A 5.5 mm ground steel piston measures the liquid in each pipetting channel. It runs through an O-ring in an open pocket in the cylinder's top face. Design the piece that shuts the ring in and steadies the piston. Measure from the piston's axis and that top face.

- **Pocket:** 7.1 mm across, 1.3 mm deep, for a ring 1 mm thick. The cylinder's bore below it is 5.7 mm.
- **Cylinder top:** flat, 8.6 mm wide, from 4.3 mm in front of the axis to 35 mm behind it.
- **Piston:** strokes 46 mm. Fully withdrawn, only its last 3 mm is below the top face.
- **Piston's carrier:** comes down flat to 5 mm above the top face and must stop there, to give zero. It reaches 18 mm behind the axis, with its drive at 13 mm.
- **Room:** a frame stands 21 mm behind the axis, and the next channels 4.7 mm to each side.

The ring drags with up to 4 N. Yearly need: 600.

This piece is a lid, a guide and a stop. It is milled from acetal, so that the ground piston can rub on it without being scored.

- **Thickness:** 5 mm, which puts the top face where the carrier must stop.
- **Bore:** 5.6 mm, 0.05 mm clear all round, where the cylinder leaves 0.1 mm. A piston pushed squarely sideways therefore meets acetal first. This matters most when it is withdrawn and has only 3 mm left in the cylinder. A tilted piston is another matter: the drag acts 13 mm from the drive and tips it with up to 52 N mm. Fully down, with 49 mm in the cylinder, a tilt of about 0.1° brings its end against the cylinder's wall, and the gland can't prevent that. The piston's last 1.5 mm must therefore become an acetal tip, 5.55 mm across. It meets the wall before the steel does, still passes through the gland, and stays below the ring's pocket, where 1.7 mm of the piston is left when it is withdrawn. The underside also covers the ring's pocket, so the 4 N of drag can't pull the ring out.
- **Screws:** two M2, 7.5 and 17.5 mm behind the axis. Their heads lie 0.2 mm below the top face, because the carrier lands over them. The 2.4 mm holes let the gland centre itself on the piston before it is tightened.
- **Outline:** 8.6 mm wide like the cylinder, and 0.4 mm short of the frame.

CAD program (CadQuery, mm):

```python
"""Gland. The piston's axis is z, y points behind it, and the cylinder's top face lies at z = 150."""

import cadquery as cq

NOSE_W = 8.6
PISTON_D = 5.5
CYLINDER_TOP = 150
GLAND_T = 5
FRAME_Y = (21, 44)
GLAND_SCREWS = [(0, 7.5), (0, 17.5)]

top = CYLINDER_TOP + GLAND_T
y_min, y_max = -NOSE_W / 2, FRAME_Y[0] - 0.4

result = (
    cq.Workplane("XY", origin=(0, 0, CYLINDER_TOP))
    .moveTo(0, (y_min + y_max) / 2)
    .rect(NOSE_W, y_max - y_min)
    .extrude(GLAND_T)
    .edges("|Z")
    .fillet(1)
    .faces(">Z")
    .workplane(origin=(0, 0, top))
    .hole(PISTON_D + 0.1)
    .pushPoints(GLAND_SCREWS)
    .cboreHole(2.4, 4.3, GLAND_T - 2.8)
)
```
